A line camera of 1.5 kg, which sees from 400 to 1000 nm, looks straight down inside a dark chamber. Your piece holds it between two upright sheet hangers whose facing surfaces are 620 mm apart.

Take as datum the camera's flat mounting face, midway between the hangers, at a height I'll call zero. The camera has four M4 threads, 30 mm to each side, at heights −25 and +45. It must be adjustable by at least 8 mm up and down to set the focus.

Each hanger has two M6 clearance holes, 24 mm behind the datum face, at heights ±50. Their screws come from outside the hangers, and there is no room for a spanner inside.

Stray reflections spoil the image. The cabinet stands on its own feet, but its stand also carries the infeed end of the belt conveyor and is bolted to the frame of a fast picking robot, so some shaking reaches the camera. One per cabinet, 20 a year.

Weight is no problem here; adjustment and access are. I fold a channel from 3 mm aluminium 5052: an upright web 620 mm long and 140 mm high, with a 39 mm flange at each end that lies flat on its hanger. Laser and brake suit 20 a year.

Each flange has two 9.7 mm holes for pressed-in M6 bushes, so the screws turn in from outside without a spanner behind.

The camera sits on four upright slots, 4.5 x 24 mm, which allow 9.7 mm each way. Black anodising would keep only visible reflections down: its usual dyes reflect strongly beyond about 700 nm, where this camera still sees. So the bridge must have matt black paint with carbon pigment instead, masked only where the camera and the hangers lie against it. Any bare strip that still shows beside the camera once the focus is set gets the same paint by brush.

There is one weak point. The flat web is much softer along the belt than up and down, so the image has to be tested with the machine running.

The part in CadQuery (millimetres):

```python
"""Camera bridge."""

import cadquery as cq

CLEAR = {3: 3.4, 4: 4.5, 5: 5.5, 6: 6.6, 8: 9, 16: 17.5}  # ISO 273, medium
BUSH = {4: (7, 9.5, 3.8), 5: (8.4, 11, 4.4), 6: (9.7, 12.5, 5.7)}  # serrated rivet bushes for sheet: hole, body and height
LIP = 30
HANGER_SPAN = 620
BRIDGE_Z, BRIDGE_T = (1730, 1870), 3
CAMERA_SIZE, LENS_Z, LENS_L, CAMERA_SCREW = (72, 86, 150), 1680, 55, (30, 35)
SIDES = (-1, 1)

height = BRIDGE_Z[1] - BRIDGE_Z[0]
camera_z = LENS_Z + LENS_L + CAMERA_SIZE[2] / 2 - sum(BRIDGE_Z) / 2
BRIDGE_SCREWS = [(LIP * 0.8, s * (height / 2 - 20)) for s in SIDES]
CAMERA_SCREWS = [(i * CAMERA_SCREW[0], camera_z + j * CAMERA_SCREW[1]) for i in SIDES for j in SIDES]

inside = (
    cq.Workplane("XY")
    .box(1.3 * LIP, HANGER_SPAN - 2 * BRIDGE_T, height, centered=(False, True, True))
    .edges("|Z and <X")
    .fillet(BRIDGE_T)
    .translate((BRIDGE_T, 0, 0))
)
bridge = (
    cq.Workplane("XY")
    .box(1.3 * LIP, HANGER_SPAN, height, centered=(False, True, True))
    .edges("|Z and <X")
    .fillet(2 * BRIDGE_T)
    .cut(inside)
)

bush_holes = (
    cq.Workplane("XZ")
    .pushPoints(BRIDGE_SCREWS)
    .circle(BUSH[6][0] / 2)
    .extrude(HANGER_SPAN / 2 + BRIDGE_T, both=True)
)
# slots set the camera's height
slots = (
    cq.Workplane("YZ")
    .pushPoints(CAMERA_SCREWS)
    .slot2D(24, CLEAR[4], 90)
    .extrude(BRIDGE_T)
)

result = bridge.cut(bush_holes).cut(slots)
```
